The middle slice of a robot finger's knuckle. It carries four small bevel gears and swings with them about the finger's swing axis.

Datum: where swing axis and bend axis cross.
- The gears turn within 7.1 mm of the datum; their backs lie 5.5 mm from it.
- Front bush: 3.5 x 2.1 mm, flange 6 x 0.8, starting 5.55 mm in front. Load 104 N.
- Rear bush: 8 x 1.9 mm, flange 8.8 x 0.55, starting 5.55 mm behind. Load 190 N. Both lie on the swing axis.
- A fixed post's bearing begins 7.7 mm behind, in a head of 6.1 mm radius. Belts hang down behind it, and a flat cable arches over it.
- Covers close both sides, 10.8 mm apart: nose radius 9, rear end at 24.7, height ±9. Each has three M1.6 screws, at 5.2 behind and 7.2 up or down, and at 7.75 in front. Parts of a ring on each, 14.57 mm in outer diameter and 0.6 mm high, reach into the case and centre the cover on the bend axis.
- 250 a year.

The two bushes must share one axis while the gears between them go in from the side. So I mill the case from 7075 as a slice 10.8 mm thick with its gear room, 7.3 mm in radius, cut right through. Gears then drop in before the covers close. The room's round wall also centres the covers' rings, with 0.03 mm of play in diameter. For both bushes the slice stands on its nose, and their seats are cut in line in that one set-up.

Behind the gears little length is left. The rear bush's flange ends at 6.1 mm and the post's bearing starts at 7.7, so the bulkhead between them is 1.4 mm thick and clears the bearing by 0.2 mm.

Further back only a roof remains, 1.4 mm thick, which joins the covers over the post's head. Underneath and to the rear everything is open, because the belts hang there and stay put while the knuckle swings. Where the cable arches over the post, the roof is thinned to 0.8 mm.

The part in build123d (millimetres):

```python
"""Knuckle case."""

from build123d import *

NOSE_R = 9
NOSE_HALF = 7.5
CASE_HALF = 5.4
SEAM = 0.15
COVER_SCREWS = [(5.2, 7.2), (5.2, -7.2), (-7.75, 0)]
VENT_D = 1.2
VENTS = [(13.6, 2.6), (22, 2.6)]
BOND = 0.02  # play of a reamed or turned fit that takes retaining compound
BEARING_D = 8
BEARING_W = 2
SEAT_D = BEARING_D + BOND
KNUCKLE_REAR = 24.7
BEVEL_BACK = NOSE_HALF - BEARING_W
BEVEL_FLOAT = 0.05
NOSE_BUSH, NOSE_FLANGE = (2, 3.5, 2.1), (6, 0.8)  # bore, diameter and length of the shaft's front bearing; its flange backs the front bevel
REAMER_ROOM = 0.6  # a blind hole is drilled so much deeper than it is reamed
BEVEL_ROOM = (7.3, 5.6, 5.7)  # radius, front wall, half height at the bulkhead
LOOP_ROOM = (8.3, 11.2, 8.4, 8.2)  # from, to, half width and height of the harness's room round the front post
BULKHEAD = (6.1, 7.5)
ROOF = 7.6
THREADS = {1.6: (0.35, 1.8, 3, 1.6), 2: (0.4, 2.4, 3.8, 2), 2.5: (0.45, 2.9, 4.5, 2.5), 3: (0.5, 3.4, 5.5, 3), 6: (1, 6.6, 10, 6)}
HANGING = (Align.CENTER, Align.CENTER, Align.MAX)


def facing(point, normal):
    """A place on a face, with Z pointing out of it."""
    return Plane(origin=point, z_dir=normal).location


def pad(sketch, z0, z1, mode=Mode.ADD):
    extrude(Pos(0, 0, z0) * sketch, amount=z1 - z0, dir=(0, 0, 1), mode=mode)


def pocket(sketch, z0, z1):
    pad(sketch, z0, z1, Mode.SUBTRACT)


def drilled(d, depth, places):
    with Locations(places):
        Cylinder(d / 2, depth, align=HANGING, mode=Mode.SUBTRACT)


def tapped(d, depth, places):
    """A blind thread, with the tap drill two pitches deeper."""
    pitch = THREADS[d][0]
    drilled(d, depth, places)
    drilled(d - pitch, depth + 2 * pitch, places)


def reamed(d, depth, places):
    drilled(d, depth, places)
    drilled(round(d - 0.15, 1), depth + REAMER_ROOM, places)


def outline(rects=(), circles=(), corner=0, hollow=0):
    """Rectangles (x0, x1, y0, y1) and circles (x, y, r) as one sketch, its outer and inner corners rounded."""
    with BuildSketch() as s:
        for x0, x1, y0, y1 in rects:
            with Locations(((x0 + x1) / 2, (y0 + y1) / 2)):
                Rectangle(x1 - x0, y1 - y0)
        for x, y, r in circles:
            with Locations((x, y)):
                Circle(r)
    return rounded(s.sketch, corner, hollow)


def rounded(sketch, corner=0, hollow=0):
    """The sketch with a radius on each outer corner and another in each inner corner."""
    face = sketch.face()
    for radius, outer in ((corner, True), (hollow, False)):
        picked = []
        for v in face.vertices() if radius else []:
            at = Vector(v)
            ways = [e % t * (1 - 2 * t) for e in face.edges() for t in (0, 1) if (e @ t - at).length < 1e-5]
            between = ways[0] + ways[1]
            if between.length > 0.05 and face.is_inside(at + between.normalized() * 0.02) == outer:
                picked.append(v)
        if picked:
            face = face.fillet_2d(radius, picked)
    return Sketch([face])


def link_outline(rear):
    return outline([(0, rear, -NOSE_R, NOSE_R)], [(0, 0, NOSE_R)])


def case_blank(rear):
    """The middle slice of a link or knuckle, with a seam toward each cover."""
    with BuildPart() as p:
        pad(link_outline(rear), -CASE_HALF, CASE_HALF)
        chamfer([e for f in p.faces().filter_by(Axis.Z) for e in f.edges()], SEAM)
    return p.part


def vents():
    return [facing((x, NOSE_R, z), (0, 1, 0)) for x, z in VENTS]


def case_holes(screws, vent_depth):
    tapped(1.6, 4, [facing((x, y, side * CASE_HALF), (0, 0, side)) for x, y in screws for side in (-1, 1)])
    drilled(VENT_D, vent_depth, vents())


r, front, half = BEVEL_ROOM
with BuildPart() as p:
    add(case_blank(KNUCKLE_REAR))
    # Room for the four bevels, bulkhead with its bearing seat, roof over the pulleys
    with BuildSketch(mode=Mode.PRIVATE) as room:
        add(outline([(0, BULKHEAD[0], -half, half)], [(0, 0, r)]))
        add(outline([(-front, BULKHEAD[0], -NOSE_R, NOSE_R)]), mode=Mode.INTERSECT)
    pocket(rounded(room.sketch, 1.3), -CASE_HALF, CASE_HALF)
    pocket(outline([(BULKHEAD[1], 2 * KNUCKLE_REAR, -2 * NOSE_R, ROOF)], corner=1.3), -CASE_HALF, CASE_HALF)
    pocket(outline([(BULKHEAD[1], LOOP_ROOM[1], 0, LOOP_ROOM[3])], corner=1.3), -CASE_HALF, CASE_HALF)
    drilled(SEAT_D, BEARING_W, [facing((BULKHEAD[1], 0, 0), (1, 0, 0))])
    # The nose bush's seat, in line with it
    nose = [facing((-BEVEL_BACK - BEVEL_FLOAT, 0, 0), (1, 0, 0))]
    drilled(NOSE_FLANGE[0] + 0.1, NOSE_FLANGE[1], nose)
    reamed(NOSE_BUSH[1], NOSE_BUSH[2], nose)
    case_holes(COVER_SCREWS, NOSE_R - ROOF)

result = p.part
```
